Two matched angular contact bearings, 10 x 19 x 5 mm, sit back to back on the 10 mm journal of a 7,200 rpm spindle, and something must hold their inner rings apart. Those rings are 12.9 mm across at the facing sides, and the outer rings start at 13.3 mm. A second spacer, 16.5 mm inside, separates the outer rings and will be finished together with this one. The bearings' own preload has to survive when a locknut clamps the stack, and up to 3 mm of shaft length can be spared. We build 1,000 spindles a year, with one in each.

Length accuracy is the whole task: any difference between the two spacers adds to the bearings' preload or takes it away. So the ring is lapped as a pair with its outer partner, equal within 0.002 mm.

It is 2 mm long. That moves the bearings' centres from 5 to 7 mm apart, which stiffens the pair against tilting, and stays inside the 3 mm allowed. The outside is 12.5 mm, so it bears on the inner rings alone and keeps 0.4 mm clear of the outer ones. A 10.02 mm bore slides on the journal without pushing the ring askew.

Bearing steel 100Cr6 is turned, hardened and ground before lapping. Hard faces keep their length under the locknut. The edges are broken by 0.2 mm, so no burr can hold the faces apart.

The model, in FreeCAD:

```python
"""Inner spacer."""

import FreeCAD as App
import Part
from FreeCAD import Vector

EDGE = 0.2
SLIP = 0.02
NOSE_BRG_D = 10  # 71800
SPACER_L = 2
ABUT_D = 12.5

outside = Part.makeCylinder(ABUT_D / 2, SPACER_L)
bore = Part.makeCylinder((NOSE_BRG_D + SLIP) / 2, SPACER_L)
piece = outside.cut(bore)

# the free edges broken
rims = [e for e in piece.Edges if isinstance(e.Curve, Part.Circle)]
piece = piece.makeChamfer(EDGE, rims)

result = piece
Part.show(result)
```
